Gear for the reducer inside a mower's wheel hub. Three work side by side in each hub, on fixed pins; 300,000 a year.

Datum: the face of the plate that holds the pins, distances outward.
- Pins are Ø5 mm, 30 mm from the hub's centre, and reach out 12 mm.
- Driving pinion: 12 teeth, module 1, 20°, profile shift +0.3, from 0.5 to 5.7 mm.
- Driven ring gear in glass-filled nylon: 72 internal teeth, module 1, shift 0.3, from 6 to 13 mm. The cover's floor is at 13 mm.
- Total ratio 24:1.
- A flanged plastic bush, 5 × 7 × 11 mm with an Ø11 × 1 mm flange, runs on the pin and takes the thrust against the plate.
- Peak wheel torque is 12 N m, shared by three. It turns at 288 rpm, greased and sealed.

With 12 teeth driving and 72 driven, 24:1 needs a step of 48 to 12 teeth, and both meshes then fit the 30 mm centre distance. The small gear is the hard-worked one. At 12 N m it carries 12,000 / 36 / 3 = 111 N on the 6.5 mm where it overlaps the ring's teeth, about 70 MPa at the tooth root. Steel takes that easily.

Metal injection moulding gives both sets of teeth in one piece, with no gap between them for a cutter to run out. The part is sintered standing on the flat face of its large gear. A recess thins that gear's web to 2.8 mm.

The large gear is 5 mm wide with a shift of −0.3, the small one has +0.3, to match their partners. The bore is reamed to 7 mm after sintering so that the bush runs true. A seat 0.7 mm deep takes the bush's flange. The gear ends 0.5 mm short of the cover.

CAD program (FreeCAD, mm):

```python
"""Planet gear, centred on its pin. The datum, the plate's face, lies at z = 230, and z runs outward."""

import FreeCAD as App
import Part
from FreeCAD import Vector
import math

PLATE_FACE = 230
MODULE = 1
PLANET_BIG = 48
PLANET_SMALL = 12
SHIFT = 0.3
BACKLASH = 0.1
PLANET_BORE = 7


def lean(height, draft):
    return abs(height) * math.tan(math.radians(draft))


def peg(z0, z1, d, draft=0.7):
    """A boss, or the core pin of a hole: d across at its tip z1, and wider by the draft at its root z0."""
    return Part.makeCone(d / 2 + lean(z1 - z0, draft), d / 2, z1 - z0, Vector(0, 0, z0))


def teeth(count, shift, tip, root, backlash, start=0.0, z=0.0):
    """The outline of an involute gear with a tooth at start degrees."""
    pitch, angle = count * MODULE / 2, math.radians(20)
    base = pitch * math.cos(angle)
    half = (MODULE * (math.pi / 2 + 2 * shift * math.tan(angle)) - backlash) / 2 / pitch + math.tan(angle) - angle
    foot, edges = max(base, root), []

    def spot(r, k, side):
        roll = math.acos(min(base / r, 1))
        a = math.radians(start) + 2 * math.pi * k / count + side * (half - math.tan(roll) + roll)
        return Vector(r * math.cos(a), r * math.sin(a), z)

    def line(a, b):
        return Part.LineSegment(a, b).toShape()

    def flank(k, side):
        return Part.Arc(*[spot(r, k, side) for r in (foot, foot + (tip - foot) * 0.45, tip)]).toShape()

    for k in range(count):
        if root < foot:
            edges.append(line(spot(root, k, -1), spot(foot, k, -1)))
        edges += [flank(k, -1), line(spot(tip, k, -1), spot(tip, k, 1)), flank(k, 1)]
        if root < foot:
            edges.append(line(spot(foot, k, 1), spot(root, k, 1)))
        edges.append(line(spot(root, k, 1), spot(root, k + 1, -1)))
    return Part.Face(Part.Wire(edges))


reamed = True

big, small = PLANET_BIG * MODULE / 2 - SHIFT, PLANET_SMALL * MODULE / 2 + SHIFT
z = PLATE_FACE + 0.5

planet = teeth(PLANET_BIG, -SHIFT, big + 1, big - 1.25, BACKLASH, 180 / PLANET_BIG, z).extrude(Vector(0, 0, 5))
recess = Part.makeCone(19.2, 19.5, 2.2, Vector(0, 0, z + 2.8))
hub = Part.makeCone(8, 7.7, 2.2, Vector(0, 0, z + 2.8))
planet = planet.cut(recess.cut(hub))
pinion = teeth(PLANET_SMALL, SHIFT, small + 1, small - 1.25, BACKLASH, z=z + 5).extrude(Vector(0, 0, 7))
planet = planet.fuse(pinion).removeSplitter()

bore = PLANET_BORE if reamed else PLANET_BORE - 0.5
planet = planet.cut(Part.makeCylinder(bore / 2, 12, Vector(0, 0, z)))
planet = planet.cut(peg(z, z + 0.7, 11.4, 5))  # seat of the bush, whose flange takes the thrust

result = planet
Part.show(result)
```
